This bracket stands on a robot's neck and lets the head nod ±10°. The origin is the centre of the neck post's top face; x left, z up, mm.

The post is 31 across with a 12 bore and M2 threads at (±5, ±12). A 2.6 cable comes up the middle. The nod axis runs along x at z 12.

On the left, a servo horn drives the head against you: 7.2 hub, 4.4 wide arm, 1.5 thick, 14 from hub to end screw, inner face at x 12. A 6 mm hollow trunnion beside it carries the head's lug, which spans x 5.7 to 8.7. On the right, a flanged bush, 5.5 outside, takes the head's 4 mm pin; the head leaves room to x −14.5.

The lug has a 5.8 wide arc slot, 14 above the axis, with end centres 9.8° each side; use it to stop the head at 11°. The head weighs 0.26 kg, centred 45 above the axis; the servo gives up to 0.17 N m. Make 40 a year.

The loads are small: the head lying flat gives 0.26 × 9.81 × 0.045 = 0.11 N m, and the servo up to 0.17. PA12 carries that, and powder printing forms the horn's recess and the side boss without extra set-ups. It is dyed black.

A 2.5 mm plate sits on the post, centred by an 11.8 mm spigot. A 9.4 mm hole through both passes the cable. Two cheeks, 4.5 mm thick, taper from 14 to 10 mm wide.

The left cheek is taller, because it holds the whole horn arm in a 1.5 mm recess. That recess takes the drive torque over the arm's length, and one screw at the end keeps the horn in. Behind it remain 3 mm in which the trunnion is bonded. The right cheek has a 5.7 mm hole for its bush.

A 5.2 mm boss reaches into the lug's slot and stops the nod at 11°. At 14 mm radius the servo can press on it with only 12 N.

CAD program (CadQuery, mm):

```python
"""Yoke. Sits on the neck post; the left cheek takes the tilt servo's horn and the trunnion, the right one the pivot pin's bush.

Heights count from 174 below the post's top face, so the nod axis lies at z 186."""

import cadquery as cq

BOND = 0.1  # glue line, and the play round the horn
PILOT_D = 1.6
CLEAR_D = 2.3
SIDES = (1, -1)  # left, right
HORN_T = 1.5
HORN_HUB_D = 7.2
HORN_REACH = 14
NECK_BORE = 12
NECK_TOP_D = 31
NECK_TOP = 174
YOKE_SCREWS = [(s * 5, t * 12) for s in SIDES for t in SIDES]
TILT_Z, YOKE_T, CHEEK_IN, CHEEK_OUT, TILT_PIN_D = 186, 2.5, 9, 13.5, 4
TILT_STOP_D = 5.2
TRUNNION_D = 6
TRUNNION_END = 5.7
PIN_BUSH = (TILT_PIN_D, 5.5, 4, 9.5, 0.75)


def shafts(places, d, x0, x1):
    """Posts or holes along x at (y, z)."""
    return cq.Workplane("YZ", origin=(x0, 0, 0)).pushPoints(places).circle(d / 2).extrude(x1 - x0)


def pillars(places, d, z0, z1):
    """Posts or holes along z at (x, y)."""
    return cq.Workplane("XY", origin=(0, 0, z0)).pushPoints(places).circle(d / 2).extrude(z1 - z0)


def horn(grow=0.0):
    return (
        cq.Workplane("YZ", origin=(CHEEK_OUT, 0, TILT_Z))
        .circle(HORN_HUB_D / 2 + grow)
        .extrude(-HORN_T)
        .moveTo(0, HORN_REACH / 2)
        .slot2D(HORN_REACH + 4.4 + 2 * grow, 4.4 + 2 * grow, 90)
        .extrude(-HORN_T)
    )


spigot = pillars([(0, 0)], NECK_BORE - 0.2, NECK_TOP - 2, NECK_TOP).faces("<Z").edges().chamfer(0.3)
yoke = pillars([(0, 0)], NECK_TOP_D, NECK_TOP, NECK_TOP + YOKE_T).union(spigot)

for s, top in ((1, TILT_Z + HORN_REACH), (-1, TILT_Z)):
    cheek = (
        cq.Workplane("YZ", origin=(s * CHEEK_IN, 0, 0))
        .moveTo(-7, NECK_TOP + 1)
        .lineTo(7, NECK_TOP + 1)
        .lineTo(5, top)
        .threePointArc((0, top + 5), (-5, top))
        .close()
        .extrude(s * (CHEEK_OUT - CHEEK_IN))
    )
    yoke = yoke.union(cheek)

yoke = (
    yoke.union(shafts([(0, TILT_Z + HORN_REACH)], TILT_STOP_D, TRUNNION_END, CHEEK_IN))
    .cut(pillars([(0, 0)], NECK_BORE - 2.6, NECK_TOP - 2, NECK_TOP + YOKE_T))
    .cut(pillars(YOKE_SCREWS, CLEAR_D, NECK_TOP, NECK_TOP + YOKE_T))
    .cut(horn(BOND))
    .cut(shafts([(0, TILT_Z)], TRUNNION_D + BOND, 0, CHEEK_OUT))
    .cut(shafts([(0, TILT_Z + HORN_REACH)], PILOT_D, 0, CHEEK_OUT))
    .cut(shafts([(0, TILT_Z)], PIN_BUSH[1] + 2 * BOND, -CHEEK_OUT, 0))
)

result = yoke
```
